This part turns air pressure into thrust in a hard-anodised 25 H9 bore, at up to 10 bar and 500 mm/s. Measured back from its front face, the closed end of the bore lies at 7.2 mm when the rod is in, and a 1.8 mm air drilling enters the bore wall at 6.2 mm. With the rod out, the front drilling lies at 0.2 mm and the rod guide's stop face, 18 mm across, meets the datum face. The seal is a 25 x 18 x 2.1 ring that must never cross a drilling in service, and air must reach the part from either end when it is seated. The rod is 11.96 mm in diameter and steps down at the datum to a 7.03 mm spigot, whose hollow end can be spread. Blows of 3.5 kN come at both ends; the joint must not leak. Yearly need: 5,000.

The seal's place comes first: a groove 18 mm in diameter and 2.5 mm wide, from 2.1 to 4.6 mm, stays clear of both drillings. A land on each side, 24.93 mm in diameter, bears in the greased bore with at least 0.07 mm of play. The part is turned from 6061-T6, which keeps the moving mass low; front, lands, groove and hole are cut in one chucking so that they run true.

Raised 18 mm stop faces stand 0.5 mm proud in front and 1 mm behind, leaving ring-shaped gaps for the starting air. The 7 H7 hole grips the spigot over 4.3 mm and seals there. Behind it a 60 degree countersink, 10 mm wide, takes the spread end, so the pull does not rest on friction. The rear stop face still has 176 mm², and a blow gives 3,500 / 176 = 20 MPa.

The part in build123d (millimetres):

```python
"""Piston."""

from math import radians, tan
from build123d import *

BORE = 25
EDGE = 0.3  # chamfer on turned edges
STOP_D = 18  # raised stop faces of collar and piston
PISTON_LENGTH = 7.2
PISTON_D = BORE - 0.07  # the greased lands bear in the hard-anodised bore before the rod can cock in its guide
PISTON_FRONT_RELIEF = 0.5
PISTON_REAR_RELIEF = 1  # the whole air gap lies in the piston, none in the bore's floor
PISTON_GROOVE_D = 18
PISTON_GROOVE_W = 2.5
PISTON_GROOVE_AT = (PISTON_FRONT_RELIEF + PISTON_LENGTH - PISTON_REAR_RELIEF - PISTON_GROOVE_W) / 2
PISTON_HOLE = 7  # H7
COUNTERSINK_D = 10
COUNTERSINK_ANGLE = 60
FLARE = 1 / tan(radians(COUNTERSINK_ANGLE / 2))  # the countersink's depth for each mm of radius


def half_section(*points):
    """Half the section of a round shape on the X axis, from corners (x, diameter)."""
    with BuildSketch() as section:
        with BuildLine():
            Polyline([(x, d / 2) for x, d in points], close=True)
        make_face()
    return section.sketch


rim_start, rim_end = PISTON_FRONT_RELIEF, PISTON_LENGTH - PISTON_REAR_RELIEF
with BuildPart() as piston:
    revolve(half_section(
        (0, PISTON_HOLE + 2 * EDGE), (0, STOP_D), (rim_start, STOP_D + 2 * PISTON_FRONT_RELIEF),
        (rim_start, PISTON_D - 2 * EDGE), (rim_start + EDGE, PISTON_D), (rim_end - EDGE, PISTON_D), (rim_end, PISTON_D - 2 * EDGE),
        (rim_end, STOP_D + 2 * PISTON_REAR_RELIEF), (PISTON_LENGTH, STOP_D), (PISTON_LENGTH, COUNTERSINK_D),
        (PISTON_LENGTH - (COUNTERSINK_D - PISTON_HOLE) / 2 * FLARE, PISTON_HOLE), (EDGE, PISTON_HOLE)), Axis.X)
    with BuildSketch(Plane.YZ.offset(PISTON_GROOVE_AT)):
        Circle(BORE / 2)
        Circle(PISTON_GROOVE_D / 2, mode=Mode.SUBTRACT)
    extrude(amount=PISTON_GROOVE_W, mode=Mode.SUBTRACT)

result = piston.part
```
